Design the rear half of a toy robot's left shoulder, the housing of a friction hinge on which a child sets the arm. Sizes are from the hinge's centre, with the hinge axis fore and aft. The front half sends a 6 mm pivot back to 6.7 mm, and a 2.2 mm screw from behind threads into it. A 10 mm shaft comes from the torso, square to the pivot. It ends in a blade 6 mm thick, with an eye on the pivot, between the arm's two tongues, which mirror each other fore and aft. The arm's rear tongue, 8 mm wide, lies 3.1 to 6.1 mm behind the centre. It swings from 33° below to 15° above horizontal, and must be stopped at both ends against 0.34 N m. A wave washer, 11 mm across, presses on it with 15 N when 0.6 mm high. The arm's socket has a radius of 12.3 mm. A 70 N push across the palm acts 49 mm out. It is a visible, glossy part, 200,000 a year.

The hinge's friction depends on one distance, so I set that first. A 9.4 mm boss ends 6.7 mm behind the centre, level with the pivot's end. The screw pulls the boss against the pivot and can't crush the washer, which keeps its 0.6 mm and its 15 N. The screw's head sits on 1.6 mm of plastic in a 4.7 mm well.

Outside, the joint is a ball of 11.3 mm radius, 1 mm clear of the arm's socket, with a 1.6 mm wall. The tongue passes through a window in it, and the window's ends are the arm's stops. A twist of 0.34 N m at about 8.5 mm is 40 N there, or some 7 MPa on the edge. The push across the palm is 3.4 N m. The arm's two tongues, 9.2 mm apart, pass it to the pivot and the shaft's blade as a pair of 370 N forces, so this half's one screw isn't there to carry it. The inboard side is flat, with half of a 10.1 mm hole for the shaft. A flared hood, open at both ends, covers the joint from above.

ABS from a polished cavity gives the gloss, and the whole half draws rearward.

CAD program (build123d, mm):

```python
"""Left shoulder back."""

import math
from bisect import bisect
from functools import cache
from itertools import accumulate
from build123d import *

BACK = 1
LIMB_WALL = 1.6
SPREAD, SPREAD_RANGE = 50, 48
SMALL = dict(d=2.2, length=6.5, clear=2.5, pilot=1.75, well=4.7, boss=4.6, seat=1.6)
BALL_R, BALL_FLAT_X = 11.3, -8.9
HOOD = [(-20, -10, 11, 0, 9.8), (-10, -10.5, 16.6, 0.5, 12), (-2, -11.5, 18.8, 1, 13.1), (6, -12, 19.5, 1.5, 13.5), (15, -12, 19.3, 1.5, 13.5)]  # x, z0, z1, z of the widest, depth
HOOD_LINE = [(-8.7, -0.4), (-2, -2.3, 12), (6.6, -7, 3), (10.8, 6, 25), (11.4, 24), (-18, 24), (-15.8, 13.8, 4), (-11.6, 7.3, 15)]
HOOD_RIM = [(-10, 1.5), (-1.6, -0.7, 12), (5.6, -4.7, 2), (9.1, 6.2, 24), (9.7, 26), (16, 26), (16, -12), (-10, -12)]
SOCKET_R = 12.3
SHOULDER_SHAFT_D = 10
PIVOT_D = 6
TONGUE_W = 8
TONGUE_Y = (3.1, 6.1)
TONGUE_ANGLE = -35
WASHER_GAP = 0.6


def spot(axis, u, v, w):
    """The point at w along the axis, and at u and v on the other two in alphabetical order."""
    return Vector(*{"x": (w, u, v), "y": (u, w, v), "z": (u, v, w)}[axis])


def box(u0, u1, v0, v1, r=0):
    return [(u0, v0, r), (u1, v0, r), (u1, v1, r), (u0, v1, r)]


def outline_edges(points, axis, w, grow=0.0, smooth=False):
    """Lines and arcs through points (u, v, corner radius), grown all round; smooth: a spline through them."""
    corners = [Vector(p[0], p[1]) for p in points]
    hand = math.copysign(1, sum(a.cross(b).Z for a, b in zip(corners, corners[1:] + corners[:1])))
    ends = []
    for k, corner in enumerate(corners):
        come, go = (corner - corners[k - 1]).normalized(), (corners[(k + 1) % len(corners)] - corner).normalized()
        turn = math.atan2(come.cross(go).Z, come.dot(go))
        out = Vector(come.Y + go.Y, -come.X - go.X).normalized() * hand
        corner += out * (grow if smooth else grow / math.cos(turn / 2))
        bulge = math.copysign(1, turn) * hand
        radius = points[k][2] if len(points[k]) > 2 else 0
        if radius:
            radius = max(radius + grow * bulge, 0.1)
            reach = radius * abs(math.tan(turn / 2))
            ends.append([corner - come * reach, corner - out * bulge * radius * (1 / math.cos(turn / 2) - 1), corner + go * reach])
        else:
            ends.append([corner])
    ends = [[spot(axis, p.X, p.Y, w) for p in end] for end in ends]
    if smooth:
        return [Edge.make_spline([end[0] for end in ends], periodic=True, parameters=[0, *accumulate((a - b).length for a, b in zip(corners, corners[1:] + corners[:1]))])]
    edges = []
    for end, following in zip(ends, ends[1:] + ends[:1]):
        edges += [Edge.make_three_point_arc(*end)] if len(end) == 3 else []
        edges.append(Edge.make_line(end[-1], following[0]))
    return edges


def outline(points, axis, w, grow=0.0, smooth=False):
    return Wire(outline_edges(points, axis, w, grow, smooth))


def prism(points, axis, root, tip, draft=0.7, at=None, grow=0.0, smooth=False):
    """The outline drawn from root to tip, narrowing by the draft; it has its size at the tip, or at 'at'."""
    slope = math.tan(math.radians(draft)) * math.copysign(1, tip - root)
    if not draft:
        return Solid.extrude(Face(outline(points, axis, root, grow, smooth)), spot(axis, 0, 0, tip - root))
    return Solid.make_loft([outline(points, axis, w, grow + slope * ((tip if at is None else at) - w), smooth) for w in (root, tip)], ruled=True)


def post(centre, d, axis, root, tip, draft=0.7, at=None):
    """A round boss or pin from root to tip, narrowing by the draft; d across at the tip, or at 'at'."""
    slope = math.tan(math.radians(draft)) * math.copysign(1, tip - root)
    base = Plane(spot(axis, *centre, root), x_dir=spot(axis, 0.6, 0.8, 0), z_dir=spot(axis, 0, 0, tip - root))
    radii = [d / 2 + slope * ((tip if at is None else at) - w) for w in (root, tip)]
    return Solid.make_cone(*radii, abs(tip - root), base) if draft else Solid.make_cylinder(d / 2, abs(tip - root), base)


def beyond(axis, w, side):
    """All that lies on one side of a plane across the axis."""
    return prism(box(-300, 300, -300, 300), axis, w, w + 300 * side, 0)


def section(place, row, past, lean):
    """Half of a section: from u0 over its widest line to u1, each quarter a superellipse. It starts 'past' behind the parting."""
    s, u0, u1, apex, high, n0, n1 = row
    high, fine = high + past, []
    for k in range(241):
        t = k * math.pi / 240
        half, n = (u0 - apex, n0) if k <= 120 else (u1 - apex, n1)
        rise = math.sin(t) ** (2 / n) if 0 < k < 240 else 0
        fine.append(place(s, apex + (half - math.copysign(min(lean * high, 0.5 * abs(half)), half) * rise) * abs(math.cos(t)) ** (2 / n), high * rise - past))
    run = [0, *accumulate((b - a).length for a, b in zip(fine, fine[1:]))]
    marks = [(bisect(run, length := run[-1] * k / 12) - 1, length) for k in range(1, 12)]
    points = [fine[0], *(fine[i] + (fine[i + 1] - fine[i]) * ((length - run[i]) / (run[i + 1] - run[i])) for i, length in marks), fine[-1]]
    ways = [place(0, lean, way).normalized() * (run[-1] / 12) for way in (1, -1)]
    return Wire([Edge.make_spline(points, ways, parameters=list(range(13)), scale=False), Edge.make_line(fine[-1], fine[0])])


def faired(rows, wall, count):
    """Rows at even steps on curves through the given ones, set in by the wall (out, if it is negative)."""
    gap = lambda a, b: math.hypot(b[0] - a[0], max(abs(b[i] - a[i]) for i in (1, 2, 4)))
    steps = [gap(a, b) for a, b in zip(rows, rows[1:])]
    rates = [[(v - u) / h for u, v in zip(a, b)] for a, b, h in zip(rows, rows[1:], steps)]
    slopes = [rates[0], *([2 * p * q / (p + q) if p * q > 0 else 0 for p, q in zip(a, b)] for a, b in zip(rates, rates[1:])), rates[-1]]
    fine = []
    for k, h in enumerate(steps):
        for t in (i / round(h * 6) for i in range(round(h * 6))):
            fine.append([(1 + 2 * t) * (1 - t) ** 2 * a + t * (1 - t) ** 2 * h * p + t * t * (3 - 2 * t) * b + t * t * (t - 1) * h * q for a, b, p, q in zip(rows[k], rows[k + 1], slopes[k], slopes[k + 1])])
    fine.append(list(rows[-1]))
    if wall:
        stations, pick, inset = [r[0] for r in fine], min if wall > 0 else max, []
        for r in fine:
            near = [(q, math.copysign(math.sqrt(abs(wall**2 - (q[0] - r[0]) ** 2)), wall)) for q in fine[bisect(stations, r[0] - abs(wall)):bisect(stations, r[0] + abs(wall))]]
            u0, u1, high = -pick(-q[1] - w for q, w in near), pick(q[2] - w for q, w in near), pick(q[4] - w for q, w in near)
            if stations[0] + wall <= r[0] <= stations[-1] - wall and u1 - u0 > 3 and high > 1.2:
                inset.append([r[0], u0, u1, min(max(r[3], u0 + 1.4), u1 - 1.4), high, *r[5:]])
        fine = inset
    run = [0, *accumulate(gap(a, b) for a, b in zip(fine, fine[1:]))]
    marks = [(min(bisect(run, length := run[-1] * k / (count - 1)), len(run) - 1) - 1, length) for k in range(count)]
    return [[a + (b - a) * (length - run[i]) / (run[i + 1] - run[i]) for a, b in zip(fine[i], fine[i + 1])] for i, length in marks]


def form(rows, along, pull, side, wall=0.0, count=20, past=1.3, draft=1.5):
    """One half of a sculpted body, lofted through rows (station, u0, u1, u of the widest line, height, fullness toward u0 and u1).
    It reaches a little past its parting plane, where the piece is cut off last."""
    across = ({"x", "y", "z"} - {along, pull}).pop()
    place = lambda s, u, w: spot(along, 0, 0, s) + spot(across, 0, 0, u) + spot(pull, 0, 0, w * side)
    return Solid.make_loft([section(place, row, past + 0.15 * wall, math.tan(math.radians(draft))) for row in faired(rows, wall, count)])


@cache
def hood(side, wall):
    return form([(x, z0, z1, widest, depth, 3, 2.8) for x, z0, z1, widest, depth in HOOD], "x", "y", side, wall, 8, past=0.6)


def ball(side, wall):
    return Solid.make_sphere(BALL_R - wall, Plane.YZ.rotated((90 + 90 * side, 0, 0)))


def outboard_of(x, side):
    return prism(box(x, 30, -30, 30), "y", 20 * side, -20 * side, 1, at=0)


@cache
def hood_reach(side, grow=0.0):
    return prism(HOOD_LINE, "y", -3 * side, 16 * side, 1, at=8 * side, grow=grow)


@cache
def shoulder_skin(side):
    """A ball under a hood that is open at both ends; under the hood the ball goes on as a drum."""
    rim = hood(side, -0.5) & prism(HOOD_RIM, "y", -4 * side, 17 * side, 1, at=8 * side)
    drum = post((0, 0), 2 * BALL_R + 0.3, "y", 16 * side, -3 * side, at=0) & outboard_of(BALL_FLAT_X, side)
    return (((hood(side, 0) + rim) & hood_reach(side)) - (hood(side, 1.5) - drum)) + (ball(side, 0) & outboard_of(BALL_FLAT_X + 0.1, side))


def half_shell(skin, room, axis, side):
    return (skin & beyond(axis, 0, side)) - room


def slanted(points, angle):
    c, s = math.cos(math.radians(angle)), math.sin(math.radians(angle))
    return [(c * along - s * across, s * along + c * across) for along, across, *_ in points]


def tongue_line(angle, grow=0.0, reach=SOCKET_R + 1):
    return slanted(box(0, reach, -TONGUE_W / 2 - grow, TONGUE_W / 2 + grow), angle)


def shoulder_shell(side):
    drum = post((0, 0), 2 * (BALL_R - 1.4), "y", -3 * side, 16 * side, at=0) & hood_reach(side, -1.3)
    room = (ball(side, LIMB_WALL) + (hood(side, LIMB_WALL) & drum)) & prism(box(BALL_FLAT_X + 1.6, 30, -30, 30), "y", -20 * side, 20 * side, 1, at=0)
    return half_shell(shoulder_skin(side), room, "y", side) - post((0, 0), SHOULDER_SHAFT_D + 0.1, "x", BALL_FLAT_X - 1, BALL_FLAT_X + 3, 0)


SHOULDER_MEET = TONGUE_Y[1] + WASHER_GAP  # the face on which the wave washer bears


def tongue_window(side):
    """A tongue of the arm swings in it; its ends are the arm's stops."""
    low, high = tongue_line(TONGUE_ANGLE + SPREAD - SPREAD_RANGE, 0.02, 14), tongue_line(TONGUE_ANGLE + SPREAD, 0.02, 14)
    window = prism([low[0], low[1], (15, -2.5), high[2], high[3]], "y", -side, (TONGUE_Y[1] + 0.3) * side, 0.6, at=sum(TONGUE_Y) / 2 * side)
    return window & post((0, 0), 2 * BALL_R + 1, "y", -side, 8 * side, 0)


def shoulder_boss(side, d, face):
    return post((0, 0), d, "y", 14 * side, face * side) & (hood(side, 0.8) & prism(HOOD_LINE, "y", 0, 16 * side, 0, grow=-0.6)).fuse(ball(side, 0.8))


@cache
def make_left_shoulder_back():
    seat = SHOULDER_MEET + SMALL["seat"]
    with BuildPart() as part:
        add(shoulder_shell(BACK))
        add(shoulder_boss(BACK, PIVOT_D + 3.4, SHOULDER_MEET))
        add([post((0, 0), SMALL["well"], "y", 16, seat), post((0, 0), SMALL["clear"], "y", seat + 1, SHOULDER_MEET - 1, 0), tongue_window(BACK)], mode=Mode.SUBTRACT)
    return part.part


result = make_left_shoulder_back()
```
